A robot vacuum cleaner has a round top. Its rear part is a hinged lid, and this fixed panel completes the circle at the front. Distances are from the robot's vertical centreline, heights from its deck.

- Lid: radius 130.5 mm, top 6 mm above the deck, straight front edge 57.5 mm ahead of the centre.
- Button: 35 mm across, centred 58.2 mm ahead, moving vertically through the seam.
- Deck: six cups, 5.2 mm in bore and 1.5 mm deep, each with a 2.5 mm hole through its 2 mm floor. They lie 115 mm ahead at ±28 mm, and 68 mm ahead at ±48 and ±84 mm.
- Lid hinge: pegs of 3.9 mm lie in saddles that are open at the top, 74 mm ahead and 0.5 mm below the deck. Their free ends lie 55.8 to 59 mm and 73 to 76.2 mm out on each side. The panel must keep them in.
- Opened to 100°, the lid's two arms rest against the panel's rear edge at ±66 mm.
- The top is in full view and gets pressed by hand.
- 100,000 a year.

The panel is a visible plate with many small features on one side, so I mould it in ABS, 2.5 mm thick. All fastening stays underneath. Six bosses, 4.8 mm across at the root and 5 mm long, end in the deck's cups with nearly 0.3 mm of play all round, and so locate the panel. Their 1.75 mm pilots take 2.2 mm tapping screws from below.

The rear edge lies 58.9 mm ahead of the centre, which leaves a 1.4 mm seam to the lid. The cut-out for the button is 36.4 mm, or 0.7 mm of gap.

A hand on the top would bend a bare plate, so three ribs reach down 3.5 mm and stand on the deck. They are 1.3 mm thick, about half the wall, to limit sink marks on the show face. Four short ribs end 0.2 mm above the hinge pegs: the pegs turn freely but can't climb out. The lower corner of the rear edge serves as the open lid's stop.

CAD program (FreeCAD, mm):

```python
"""Front panel. The origin lies on the robot's centreline at floor level, 69 mm below the deck; ahead is -x and up is +z."""

from math import radians, tan
import FreeCAD as App
import Part
from FreeCAD import Vector

WALL = 2.5
DRAFT = 1.0
FINE = 0.6


def pair(x, y):
    return [(x, -y), (x, y)]


DECK = 69
TOP = 75
DISC_R, DISC_LIP, SPLIT_X, SPLIT_GAP = 130.5, 71.7, -58.2, 1.4
BUTTON_D = 35
BUTTON_GAP = 0.7
SMALL = (2.2, 1.75, 2.5)
SMALL_BOSS_D = 4.8
HINGE_X = -74
HINGE_Y = 66
HINGE_Z = 68.5
HINGE_W = 14
HINGE_PEG_D = 3.9
PEG_END = HINGE_W / 2 + 3.2
PANEL_SCREWS, CUP_Z = pair(-115, 28) + pair(-68, 48) + pair(-68, 84), 67.5


def rects(length, width, places, z0, z1, angle=DRAFT):
    """Rectangular blocks hanging from z0, where they have their size, narrowing toward z1."""
    height = z0 - z1
    inset = height * tan(radians(angle))
    x, y = length / 2, width / 2
    solids = []
    for px, py in places:
        block = Part.makeWedge(-x, 0, -y, -y + inset, -x + inset, x, height, y, y - inset, x - inset)
        block.Placement = App.Placement(Vector(px, py, z0), App.Rotation(Vector(1, 0, 0), -90))
        solids.append(block)
    return solids


def bosses(d, places, z0, z1, angle=DRAFT):
    """Round bosses hanging from z0, where they have their size, narrowing toward z1."""
    height = z0 - z1
    end_r = d / 2 - height * tan(radians(angle))
    return [Part.makeCone(end_r, d / 2, height, Vector(x, y, z1)) for x, y in places]


def pilots(places, d, mouth, floor, angle=FINE):
    """Cored holes with a lead-in, from the height of their mouth to that of their floor."""
    floor_r = d / 2 - (floor - mouth) * tan(radians(angle))
    lead_in = Part.makeCone(d / 2 + 0.3, d / 2, 0.3, Vector(0, 0, mouth))
    core = Part.makeCone(d / 2, floor_r, floor - mouth - 0.3, Vector(0, 0, mouth + 0.3))
    pin = lead_in.fuse(core)
    return [pin.translated(Vector(x, y, 0)) for x, y in places]


def top_plate(way):
    """The disc's part ahead of (-1) or behind (1) the seam, with its lip and the button's half of the opening."""
    edge = SPLIT_X + way * SPLIT_GAP / 2
    disc = Part.makeCylinder(DISC_R, TOP - 0.35 - DISC_LIP, Vector(0, 0, DISC_LIP))
    disc = disc.fuse(Part.makeCone(DISC_R, DISC_R - 0.35, 0.35, Vector(0, 0, TOP - 0.35)))
    disc = disc.cut(Part.makeCone(DISC_R - 1.7, DISC_R - 2, TOP - WALL - DISC_LIP, Vector(0, 0, DISC_LIP)))
    keep = Part.makeBox(abs(way * 200 - edge), 400, 20, Vector(min(edge, way * 200), -200, TOP - 10))
    opening = Part.makeCylinder(BUTTON_D / 2 + BUTTON_GAP, 20, Vector(SPLIT_X, 0, TOP - 10))
    return disc.common(keep).cut(opening)


under = TOP - WALL

# bosses, ribs that stand on the deck, and keepers of the hinge pegs
pads = bosses(SMALL_BOSS_D, PANEL_SCREWS, under, CUP_Z)
pads += rects(1.3, 100, [(-98, 0)], under, DECK)
pads += rects(30, 1.3, pair(-83, 40), under, DECK)
pads += rects(
    7,
    1.3,
    pair(HINGE_X, HINGE_Y - PEG_END + 1.2) + pair(HINGE_X, HINGE_Y + PEG_END - 1.2),
    under,
    HINGE_Z + HINGE_PEG_D / 2 + 0.2,
    0,
)

panel = top_plate(-1).multiFuse(pads).removeSplitter()
for pin in pilots(PANEL_SCREWS, SMALL[1], CUP_Z, under):
    panel = panel.cut(pin)

result = panel.removeSplitter()
Part.show(result)
```
